This post carries the hood of a 1,000 W table oven and houses its mains wiring. 750 a year.

Heights are from the oven's base sheet. The post slips over a block 36 mm square and 60 high, which has an M6 thread in its outer side at 41.5 for a clamping knob. The hood's top sheet lies on the post at 314.5, and two brackets will be welded to its sides just below. The hood overhangs on the inner side and tips the post with 3.5 Nm, or 10 with a knock.

On the outer side go a C14 inlet for an opening of 31.5 by 27.5 mm with 3 mm corners, 16 mm deep, and a round switch for a 20 mm hole, 14 mm deep. Both snap into a 1.5 mm wall. The heater's wires leave on the inner side at 287.5, through a grommet for a 20 mm hole. The hood gets hot.

Standard square tube gives the post, the cable duct and the enclosure in one piece. I take 40 × 40 × 1.5 in S235: the wall suits the snap-in parts, and the 37 mm inside passes over the block with 1 mm of play. It is sawn to 314.5 mm, and the openings are cut in two of its sides.

The inlet stands with its long side upright, because 27.5 mm fits the flat part of the wall and 31.5 would nearly reach the corners. It is centred at 97.5, so its lower edge is 22 mm above the block. The switch is at 147.5, which leaves 24 mm of wall between them. A 6.6 mm hole at 41.5 passes the knob.

The inlet's opening is the weakest section. It leaves a section modulus of about 1,490 mm³, and a 10 Nm knock gives 6.7 MPa. So strength is no concern.

Plain steel welds easily to the brackets. Heat-resistant paint goes on after welding.

CAD program (FreeCAD, mm):

```python
"""Column."""

import FreeCAD as App
import Part
from FreeCAD import Vector

CLEAR = {2: 2.4, 2.5: 2.9, 3: 3.4, 4: 4.5, 5: 5.5, 6: 6.6, 8: 9}


def drilled(d, depth, place):
    """A hole from each location down."""
    return Part.makeCylinder(d / 2, depth, Vector(0, 0, -depth)).transformed(place.toMatrix())


def rounded_box(length, width, radius, height):
    """A box centred on the z axis, its upright edges rounded."""
    box = Part.makeBox(length, width, height, Vector(-length / 2, -width / 2, 0))
    return box.makeFillet(radius, [e for e in box.Edges if e.BoundBox.ZLength > height / 2])


OVEN_SHEET = 1.5
SKID_T = 20
OVEN_TOP = SKID_T + OVEN_SHEET
COLUMN = 40
COLUMN_WALL = 1.5
KNOB_Z = 63
INLET_Z = 119
SWITCH_Z = 169
HOOD_TOP = 337
HOOD_SHEET = 1
COLUMN_HEIGHT = HOOD_TOP - HOOD_SHEET - OVEN_TOP
COLUMN_HOLE = 20
REFLECTOR_Z = 327
INLET_HOLE = (31.5, 27.5, 3)  # IEC 60320 C14 with a fuse drawer
ELEMENT_DROP = 18

part = rounded_box(COLUMN, COLUMN, 2 * COLUMN_WALL, COLUMN_HEIGHT)
part = part.cut(rounded_box(COLUMN - 2 * COLUMN_WALL, COLUMN - 2 * COLUMN_WALL, COLUMN_WALL, COLUMN_HEIGHT))
for way, z, d in ((1, KNOB_Z, CLEAR[6]), (1, SWITCH_Z, COLUMN_HOLE), (-1, REFLECTOR_Z - ELEMENT_DROP, COLUMN_HOLE)):
    place = App.Placement(Vector(way * COLUMN / 2, 0, z - OVEN_TOP), App.Rotation(Vector(0, 1, 0), way * 90))
    part = part.cut(drilled(d, COLUMN_WALL, place))
inlet = rounded_box(*INLET_HOLE, COLUMN_WALL)
place = App.Placement(Vector(COLUMN / 2 - COLUMN_WALL, 0, INLET_Z - OVEN_TOP), App.Rotation(Vector(0, 1, 0), 90))
part = part.cut(inlet.transformed(place.toMatrix()))

result = part
Part.show(result)
```
